- Sits behind the chin of a robot's front and holds a light there; it also backs the lower run of the face's gasket.
- Datum: plane of the front's outer surface; x across, y up the plane, depth inward.
- Chin panel: 3 mm thick, flat here.
- Lens: 3 mm sheet, flush in the chin's opening; half width 60 at y = -94, growing to 95 at y = -73.
- Light board: 150 x 20 x 1.6 mm, centred at y = -84, front at depth 16, holes at (±70, -89).
- Gasket: y = -71 to -64.5, 5 mm thick. It must be squeezed to 3.35 mm behind a 3 mm face panel, and pushes with about 6 N.
- Pillars at both sides end at x = ±92 and continue the gasket's support. Below y = -97 they slope inward, to x = ±83 at y = -102.
- Rain may pass the face's edge; the board must stay dry.
- 150 a year.

Lens, board and gasket each want their own depth behind the same panel, so I print one piece in PA12 that has all the steps. A moulded one would need a tool for 150 pieces.

A 3 mm wall lies behind the chin with 0.2 mm left for glue. Down to y = -91 it is 183.6 mm wide, and so fills the space between the pillars with a glue line at each end. Below, it narrows to 158 mm and stays 4 mm clear of them where they come inward. The gasket's support begins at depth 6.35, which is 3 mm of face and 3.35 of foam, and is 2.65 mm thick. With 6 N along its whole length, it hardly bends.

The light's window is 16 mm high, 110 mm wide below and 144 above. That is smaller than the lens all round, so a border remains to bed it on. Two 7 mm bosses reach to depth 16, with 2.3 mm pilot holes for tapping screws.

A 2 mm roof, 156 mm wide, reaches to depth 22 above the board and sheds drips past it.

CAD program (CadQuery, mm):

```python
"""Light bracket. Bonded behind the chin; it closes the gasket's land from pillar to pillar, and carries the lens and the light board.

Drawn where it stands in the robot: z is the height above the floor, and the front looks toward -y.
The brief's datum is the plane FACE, which leans back 5 degrees; its origin is the datum's x = y = 0.
"""

import math
import cadquery as cq

SKIN = [(190, -221, 137, 210), (200, -227, 143, 216), (220, -234, 152, 225), (245, -238, 157, 230), (273, -236, 159, 232),
        (353, -229, 159, 233), (467, -219, 157, 231), (500, -216, 155, 227), (535, -213, 149, 215)]
CREASE_X = 108
CHEEK_Y = -152
HAUNCH_Y = 172
TAIL_TAPER = 3
WALL = 3
BOND = 0.2
STRAP = 3
FACE_FOOT = (93, 281, 30)
FACE_LEAN = 5
FACE = cq.Plane((0, -229, 353), (1, 0, 0), (0, -math.cos(math.radians(FACE_LEAN)), math.sin(math.radians(FACE_LEAN))))
LAND = (6.35, 9)
GASKET_X, GASKET_FOOT, GASKET_TOP, GASKET_W = 105.9, -71, 112.8, 6.5  # its outer edge on the face
LIGHT_Y = -84
LIGHT_DEEP = 16
LIGHT_HOLES = (-70, 70)
LIGHT_HOLE_Y = -5
Y, Z = cq.Vector(0, 1, 0), cq.Vector(0, 0, 1)


def outline(points):
    """A sketch through corners (a, b), or (a, b, radius) where they are rounded."""
    corners = [p[:2] for p in points]
    sketch = cq.Sketch().polygon([*corners, corners[0]])
    for p in points:
        if len(p) > 2:
            sketch = sketch.reset().vertices(cq.selectors.NearestToPointSelector((p[0], p[1], 0))).fillet(p[2])
    return sketch.reset()


def both_sides(points):
    """The right half of an outline, completed by its mirror image."""
    return [*points, *[(-p[0], *p[1:]) for p in reversed(points)]]


def inset(points, by):
    """A convex, anticlockwise outline with rounded corners, moved inward."""
    moved = []
    for a, b, c in zip([points[-1], *points], points, [*points[1:], points[0]]):
        n, m = (Z.cross(cq.Vector(q[0] - p[0], q[1] - p[1], 0)).normalized() for p, q in ((a, b), (b, c)))
        corner = cq.Vector(b[0], b[1], 0) + (n + m) * (by / (1 + n.dot(m)))
        moved.append((corner.x, corner.y, b[2] - by))
    return moved


def skin_row(z):
    """Front, half width and back at a height, on curves that pass through the rows and never overshoot them."""
    rates = [[(q - p) / (b[0] - a[0]) for p, q in zip(a, b)] for a, b in zip(SKIN, SKIN[1:])]
    slopes = [rates[0], *([2 * p * q / (p + q) if p * q > 0 else 0 for p, q in zip(a, b)] for a, b in zip(rates, rates[1:])), rates[-1]]
    k = min(max(sum(row[0] <= z for row in SKIN) - 1, 0), len(SKIN) - 2)
    h = SKIN[k + 1][0] - SKIN[k][0]
    t = (z - SKIN[k][0]) / h
    return [(1 + 2 * t) * (1 - t) ** 2 * a + t * (1 - t) ** 2 * h * p + t * t * (3 - 2 * t) * b + t * t * (t - 1) * h * q
            for a, b, p, q in zip(SKIN[k], SKIN[k + 1], slopes[k], slopes[k + 1])][1:]


def skin_at(z, wall=0):
    """The same, a wall's thickness further in."""
    return [v + way * wall * math.hypot(1, b - a) for v, a, b, way in zip(skin_row(z), skin_row(z - 0.5), skin_row(z + 0.5), (1, -1, -1))]


def skin_section(z, wall):
    """Flat front and back, creased into round cheeks and haunches, and slightly crowned sides."""
    front, half, back = skin_at(z, wall)
    crease, edges = CREASE_X - wall / 5, []
    for s in (1, -1):
        cheek, haunch = cq.Vector(s * half, CHEEK_Y, z), cq.Vector(s * (half - TAIL_TAPER), HAUNCH_Y, z)
        edges += [cq.Edge.makeTangentArc(cheek, Y * -1, cq.Vector(s * crease, front, z)),
                  cq.Edge.makeThreePointArc(cheek, cq.Vector(s * half, 0, z), haunch),
                  cq.Edge.makeTangentArc(haunch, Y, cq.Vector(s * crease, back, z))]
    edges += [cq.Edge.makeLine(cq.Vector(-crease, y, z), cq.Vector(crease, y, z)) for y in (front, back)]
    return cq.Wire.assembleEdges(edges)


def skin(wall=0):
    loft = cq.Solid.makeLoft([skin_section(z, wall) for z in range(SKIN[0][0], SKIN[-1][0] + 1, 15)])
    return cq.Workplane(obj=loft)


def on_face(deep=0):
    """A workplane parallel to the face, at a depth behind it."""
    return cq.Workplane(FACE).workplane(offset=-deep)


def face_prism(points, start, end):
    """Extrudes an outline on the face from one depth to another."""
    return on_face(start).placeSketch(outline(points)).extrude(start - end)


FACE_GASKET_EDGE = both_sides([(FACE_FOOT[0] - 0.5, GASKET_FOOT, FACE_FOOT[2]), (GASKET_X, GASKET_FOOT + 7.5, 4), (GASKET_X, GASKET_TOP, 1)])


def gasket_seat():
    foot, corner = inset(FACE_GASKET_EDGE, -0.3)[:2]
    return face_prism(both_sides([foot, corner, (corner[0], GASKET_TOP + 7)]), 0, LAND[0])


def strap(thickness=STRAP):
    """A wall that lies a glue line behind the shell."""
    return skin(WALL + BOND).cut(skin(WALL + BOND + thickness))


half, top = 92 - BOND, GASKET_FOOT + GASKET_W + 1
light_holes = [(x, LIGHT_Y + LIGHT_HOLE_Y) for x in LIGHT_HOLES]
boss_start = WALL + BOND + 1.5

bracket = (
    strap()
    .union(face_prism(both_sides([(half + 1, GASKET_FOOT - 3), (half + 1, top + 1)]), WALL + 1.5, LAND[1]))
    .intersect(face_prism(both_sides([(79, -108, 5), (79, -97, 3), (half, -91), (half, top)]), 0, 20))
    .union(face_prism(both_sides([(78, GASKET_FOOT - 1), (78, GASKET_FOOT + 1)]), LAND[1] - 1, LIGHT_DEEP + 6))  # roof over the board
    .cut(gasket_seat())
    .cut(face_prism(both_sides([(55, LIGHT_Y - 7, 2), (72, LIGHT_Y + 9, 2)]), 0, 10))
    .union(on_face(boss_start).pushPoints(light_holes).circle(7 / 2).extrude(boss_start - LIGHT_DEEP))
    .cut(on_face(6).pushPoints(light_holes).circle(2.3 / 2).extrude(-LIGHT_DEEP))
)

result = bracket
```
